Please design a cart console's left wall. Measure x from the console's middle, y rearward from the cart's middle, z up from the platform. The wall's outer face is at x -93 and carries a manual holder.

A folded cover closes front and top. Its inner face runs through (y, z): (-245.5, 0), (-245.5, 128), (-170, 259), (-124, 285), (10.5, 285), (10.5, 170). Behind it a 4 mm shelf, top at z 170, meets the wall.

The platform has M6 clearance holes at x -80, y -150, -110, -70, 25, 115 and 150, reached from below. A removable rear panel lies against y 246.5, with M4 screws at x -80, z 20 and 150. Two mains leads cross the wall in M12 glands at (y, z) (-5, 47) and (175, 16); it carries an M4 earth stud at (135, 54).

If the shelf's turbo pump jams with 6 kNm, each wall takes 6,000 / 0.185 = 32 kN lengthwise. Yearly need: 400.

The wall ties the shelf to the platform and takes the rear panel's screws. It is cut by laser from 1.5 mm DC01, which folds and welds easily, and is powder coated with the console.

Foot and rear flange are 22 mm wide and folded inward, so the outside stays flat for the manual holder. The foot stops 6 mm short of the rear face and the flange starts 6 mm above the platform, so the two folds do not collide. Six 8.7 mm holes in the foot and two of 5.4 mm in the flange take clinch nuts: the foot's screws can only be turned from below, and the sheet is too thin to tap.

In a jam the load enters along 233 mm of shelf edge: 32,000 N / (233 × 1.5 mm²) = 92 MPa in shear. DC01 tears at about 0.6 × 270 = 160 MPa. The same force also tries to lift one end of the foot, which has to be tested.

Two 12.3 mm holes take the glands and one of 4 mm the earth stud.

The part in CadQuery (millimetres):

```python
"""Left side."""

import math
import cadquery as cq


def polar(radius, degrees):
    return radius * math.cos(math.radians(degrees)), radius * math.sin(math.radians(degrees))


CLINCH_HOLE = {3: 4.2, 4: 5.4, 6: 8.7}
GLAND_D = 12
GLAND_HOLE = GLAND_D + 0.3
CONSOLE_W = 186
SHEET = 1.5
WRAP_BEND = 3
CONSOLE_FRONT, CONSOLE_BACK, CONSOLE_END = -247, 12, 248
KNEE_H, SLOPE, SLOPE_L, BROW, BROW_L = 128, 60, 152, 30, 54
SLOPE_TOP = (CONSOLE_FRONT + polar(SLOPE_L, SLOPE)[0], KNEE_H + polar(SLOPE_L, SLOPE)[1])
BROW_TOP = (SLOPE_TOP[0] + polar(BROW_L, BROW)[0], SLOPE_TOP[1] + polar(BROW_L, BROW)[1])
SHELF_H, SHELF_T = 170, 4
WRAP_LINE = [(CONSOLE_BACK, SHELF_H), (CONSOLE_BACK, BROW_TOP[1]), BROW_TOP, SLOPE_TOP, (CONSOLE_FRONT, KNEE_H), (CONSOLE_FRONT, 0)]
SIDE_FLANGE, FLANGE_SCREW_X = 22, 80
CONSOLE_SCREW_Y, REAR_SCREW_Z = (-150, -110, -70, 25, 115, 150), (20, 150)
SIDE_GLANDS = [(-5, 47), (175, 16)]
LEAD_STUD_AT = (135, 54)


def beside(line, distance):
    """The polyline that runs at a distance to the left of this one."""
    ways = [(cq.Vector(*b) - cq.Vector(*a)).normalized() for a, b in zip(line, line[1:])]
    mitres = [(a + b) * (1 / (1 + a.dot(b))) for a, b in zip([ways[0], *ways], [*ways, ways[-1]])]
    return [(x - distance * m.y, y + distance * m.x) for (x, y), m in zip(line, mitres)]


outside, end, bend = CONSOLE_W / 2, CONSOLE_END - SHEET, 2 * SHEET
*under_wrap, (front, _) = beside(WRAP_LINE, SHEET)


def flange(plane, length):
    """Bent sheet: a flange with a 10 mm lip that lies in the side wall."""
    return (
        cq.Workplane(plane)
        .moveTo(SIDE_FLANGE - outside, 0)
        .lineTo(bend - outside, 0)
        .tangentArcPoint((-outside, bend), relative=False)
        .lineTo(-outside, 10)
        .lineTo(SHEET - outside, 10)
        .lineTo(SHEET - outside, bend)
        .tangentArcPoint((bend - outside, SHEET), relative=False)
        .lineTo(SIDE_FLANGE - outside, SHEET)
        .close()
        .extrude(length)
    )


wall = (
    cq.Workplane("YZ", origin=(-outside, 0, 0))
    .polyline([*under_wrap, (front, bend), (end - bend, bend), (end - bend, SHELF_H)])
    .close()
    .extrude(SHEET)
    .edges("|X")
    .filter(lambda e: round(e.Center().z, 3) not in (bend, SHELF_H))
    .fillet(WRAP_BEND)
)
bottom = flange(cq.Plane((0, front, 0), (1, 0, 0), (0, -1, 0)), -(end - 2 * bend - front))
rear = flange(cq.Plane((0, end, 2 * bend), (1, 0, 0), (0, 0, -1)), -(SHELF_H - SHELF_T - 0.5 - 2 * bend))

bottom_holes = (
    cq.Workplane("XY")
    .pushPoints([(-FLANGE_SCREW_X, y) for y in CONSOLE_SCREW_Y])
    .circle(CLINCH_HOLE[6] / 2)
    .extrude(SHEET)
)
rear_holes = (
    cq.Workplane("ZX", origin=(0, end - SHEET, 0))
    .pushPoints([(z, -FLANGE_SCREW_X) for z in REAR_SCREW_Z])
    .circle(CLINCH_HOLE[4] / 2)
    .extrude(SHEET)
)
glands = (
    cq.Workplane("YZ", origin=(-outside, 0, 0))
    .pushPoints(SIDE_GLANDS)
    .circle(GLAND_HOLE / 2)
    .extrude(SHEET)
)
lead_stud = cq.Workplane("YZ", origin=(-outside, 0, 0)).center(*LEAD_STUD_AT).circle(4 / 2).extrude(SHEET)

result = (
    wall.union(bottom)
    .union(rear)
    .cut(bottom_holes)
    .cut(rear_holes)
    .cut(glands)
    .cut(lead_stud)
)
```
